A drone's wing, 1828 mm in span, hangs its rotor booms on a strong main spar. This second spar, further back, lines up the ribs and mounts and bends along with the main one. The bonded skins take most of the twist.

What it must do:
- Slide from one end through aligned 16.3 mm holes in ribs and metal mounts, and stay fixed there.
- Reach through the ribs whose outer faces stand 707 mm to each side of the middle, and end before the next ones at 808 mm.
- Share the worst bending moment of 137 N m at the body with the main spar, an aluminium tube with a second moment of 11,700 mm⁴.
- Weigh little.

60 a year.

Two spars that bend together share the moment by stiffness. A 16 x 0.8 mm tube has a second moment of 1106 mm⁴, so it takes 1106 / 12,800 of 137 N m, or 12 N m. Divided by its section modulus of 138 mm³ that is 86 MPa. Ordinary 6061-T6 yields at about 275, so a stronger alloy would gain nothing.

The 16 mm diameter leaves 0.15 mm all round in the holes, enough for an epoxy film. Bonded at every rib it passes, the spar needs no cross holes.

It is drawn tube, cut to 1424 mm, which brings each end 5 mm past the last rib it must hold. A 0.4 mm chamfer at both ends lets it find the next hole without shaving the wood. It weighs about 150 g.

CAD program (OpenSCAD, mm):

```openscad
// Rear spar.

$fn = 96;

REAR_D = 16;
REAR_WALL = 0.8;
SPAR_HALF = 712;
SPAR_LEAD_IN = 0.4;

// A length of tube along z, with a lead-in chamfer around each end.
module tube(d, wall, start, end, lead_in) {
    r = d / 2;
    rotate_extrude()
        polygon([
            [r - wall, start],
            [r - lead_in, start],
            [r, start + lead_in],
            [r, end - lead_in],
            [r - lead_in, end],
            [r - wall, end]
        ]);
}

tube(REAR_D, REAR_WALL, -SPAR_HALF, SPAR_HALF, SPAR_LEAD_IN);
```
